Wanted: the arm that turns a gear drive's rotation into the push of a rod, at a robot's ankle. Four per robot make 200 a year.

The drive's output is a flat disc, 28 mm across, with a 12 mm centring recess 2.5 mm deep, six M4 threads on a 22 mm circle, and three 3 mm dowels on the same circle, each midway between two threads, that stand out 4 mm. Count heights from this disc. The arm swings over the robot's shin, whose face lies 0.5 mm below the disc, so neither the arm nor the end of a screw may stand out there.

The rod ends in a ball joint. Its ball is 16 mm wide and must be centred 45 mm from the drive's axis at a height of 14 mm; an M6 screw comes through it from outside. The rod's 10 mm lock nut swings past close above the arm, and so does the rod end over the drive's screws.

Peak torque is 40 N m, or 0.9 kN with the rod square to the arm. At worst the rod comes within 22 degrees of the arm's line, with 2.4 kN. The load reverses at every step.

The ball stands well off the arm, so the rod does not just bend it in its plane but also twists it and tips it outward. The worst case is 2.4 kN almost along the arm, 11.5 mm from its mid-thickness: about 25 N m. Beside the ball the section is roughly 20 x 5 mm, which gives some 330 MPa. Under reversing load that is too much for aluminium, so the arm is milled from 42CrMo4.

It is 5 mm thick and tapers from a 17 mm radius at the hub to 9 mm at the tip. Countersunk screws keep the hub flat under the swinging rod end. A spigot centres the arm in the recess, and the dowels' holes go right through.

A boss, 13 mm across and 1 mm high, does two jobs. It lifts the ball to the 14 mm asked and keeps rod end and lock nut off the arm. It also gives the M6 screw 6 mm of thread.

The model, in CadQuery:

```python
"""Ankle crank. Steel, because the overhung ball twists the arm at every step. A low boss keeps the rod end's shank and lock nut clear of it.
z = 0 is the drive's mounting face; the output disc, from which the brief counts heights, lies at z = 5.5."""

import math
import cadquery as cq

LEAD = 0.5
SLIP = 0.04
DOWEL_SLIP = 0.03
CLEAR = {2: 2.4, 2.5: 2.9, 3: 3.4, 4: 4.5, 5: 5.5, 6: 6.6, 8: 9}  # ISO 273 medium
ANKLE = dict(face=5.5, out_m=4, out_pcd=22, spigot=12, dowel=3, out_dowels=3)
SPIGOT_H = 2
PIN_SINK = 0.2
ANKLE_CRANK = 45
ANKLE_CRANK_T = 5
ANKLE_CRANK_R = (17, 9)
ANKLE_BOSS_D = 13
ANKLE_BOSS_T = 6

face = ANKLE["face"]
top, (hub_r, tip_r) = face + ANKLE_CRANK_T, ANKLE_CRANK_R

# Two circles and the tangents between them.
spread = math.acos((hub_r - tip_r) / ANKLE_CRANK)
c, s = math.cos(spread), math.sin(spread)
crank = (
    cq.Workplane("XY", origin=(0, 0, face))
    .moveTo(hub_r * c, hub_r * s)
    .threePointArc((-hub_r, 0), (hub_r * c, -hub_r * s))
    .lineTo(ANKLE_CRANK + tip_r * c, -tip_r * s)
    .threePointArc((ANKLE_CRANK + tip_r, 0), (ANKLE_CRANK + tip_r * c, tip_r * s))
    .close()
    .extrude(ANKLE_CRANK_T)
)

boss = (
    cq.Workplane("XY", origin=(ANKLE_CRANK, 0, top))
    .circle(ANKLE_BOSS_D / 2)
    .extrude(ANKLE_BOSS_T - ANKLE_CRANK_T)
)
spigot = (
    cq.Workplane("XY", origin=(0, 0, face))
    .circle((ANKLE["spigot"] - SLIP) / 2)
    .extrude(-SPIGOT_H)
    .faces("<Z")
    .edges()
    .chamfer(LEAD)
)
crank = crank.union(boss).union(spigot)

# The dowel holes and screw holes by which the crank sits on the drive's output.
screw_d = CLEAR[ANKLE["out_m"]]
sink_d = 2.24 * ANKLE["out_m"] + 2 * PIN_SINK
crank = (
    crank.copyWorkplane(cq.Workplane("XY", origin=(0, 0, top)))
    .polarArray(ANKLE["out_pcd"] / 2, 0, 360, ANKLE["out_dowels"])
    .hole(ANKLE["dowel"] + DOWEL_SLIP)
    .copyWorkplane(cq.Workplane("XY", origin=(0, 0, top)))
    .polarArray(ANKLE["out_pcd"] / 2, 30, 360, 6)
    .cskHole(screw_d, sink_d, 90)
    .copyWorkplane(cq.Workplane("XY", origin=(0, 0, face + ANKLE_BOSS_T)))
    .pushPoints([(ANKLE_CRANK, 0)])
    .hole(6)
)

result = crank
```
